A battery module is lifted by two handles on its sheet-steel lid, which is 1.2 thick. Design the piece under the lid that leads one handle's pull out to the lid's screws.

Measure from the lid's underside, below the middle of the handle. The handle pulls up at two points, 37.5 to either side along the module's depth. The lid's screw lines lie 161 to either side. Between them the case's rim leaves an opening 306 long, into which your piece must drop. Screw heads on the cell covers stand 10.4 below the lid.

Each point pulls with 107 N, and a jerk may double that. The space is dry and closed. There are four of these in a product, so 80,000 a year.

The pull bends the lid between its screw lines: 107 N x 123.5 mm = 13.2 N m. A flat strip of lid even 200 wide would see 275 MPa, and probably yield even without a jerk. A hat-shaped channel of the same 1.2 mm DC01 gives depth at little weight. It is 64 wide and 9 deep, which leaves 1.4 above the screw heads.

Together with 64 mm of lid its section modulus is about 370 mm3, so the stress is 36 MPa, or 72 in a jerk. Two flat flanges lie on the lid for spot welds. The sloping sides let simple press tools blank and form it.

At 303 long it clears the rim by 1.5 at each end. The last 9.5 mm to the screws is bare lid, with 1.0 N m to carry: 66 MPa over the channel's width, or 132 in a jerk. That is the weaker place, and it sets the length: DC01 may yield from 140 MPa on. A channel 296 long would drop in more easily, with 5 at each end, but the last 13 mm of lid would see 181 MPa in a jerk, which can leave it bent there.

CAD program (OpenSCAD, mm):

```openscad
// Lid stiffener. Leads a handle's pull to the lid's screws.
// Drawn upside down: z = 0 is the lid's underside, and z points down into the case.

$fn = 96;

SHEET = 1.2;
STIFFENER = [64, 46, 32];
STIFFENER_H = 9;
STIFFENER_L = 303;  // clears the rim by 1.5 at each end; a shorter one leaves too much bare lid before the screws

// Rounds all corners of a profile, outer and inner, to radius r.
module rounded(r) {
    offset(r = -r) offset(delta = r)
        offset(r = r) offset(delta = -r)
            children();
}

// The section of a strip t thick along the edge of a profile, with inside bend radius r.
module folded(t, r) {
    difference() {
        offset(delta = t / 2) rounded(r + t / 2) children();
        offset(delta = -t / 2) rounded(r + t / 2) children();
    }
}

// A channel along y that stands on its two flanges; foot and top are between the middles of its legs.
module hat_section(width, foot, top, height, length) {
    half = [
        [top / 2, height - SHEET / 2],
        [foot / 2, SHEET / 2],
        [width / 2 + height, SHEET / 2],  // runs past the flange's end, which is cut square
        [width / 2 + height, -height]
    ];

    rotate([90, 0, 0])
        linear_extrude(length, center = true)
            intersection() {
                folded(SHEET, SHEET)
                    polygon(concat(
                        half,
                        [for (i = [len(half) - 1 : -1 : 0]) [-half[i].x, half[i].y]]
                    ));
                translate([-width / 2, -SHEET])
                    square([width, height + 2 * SHEET]);
            }
}

hat_section(STIFFENER[0], STIFFENER[1], STIFFENER[2], STIFFENER_H, STIFFENER_L);
```
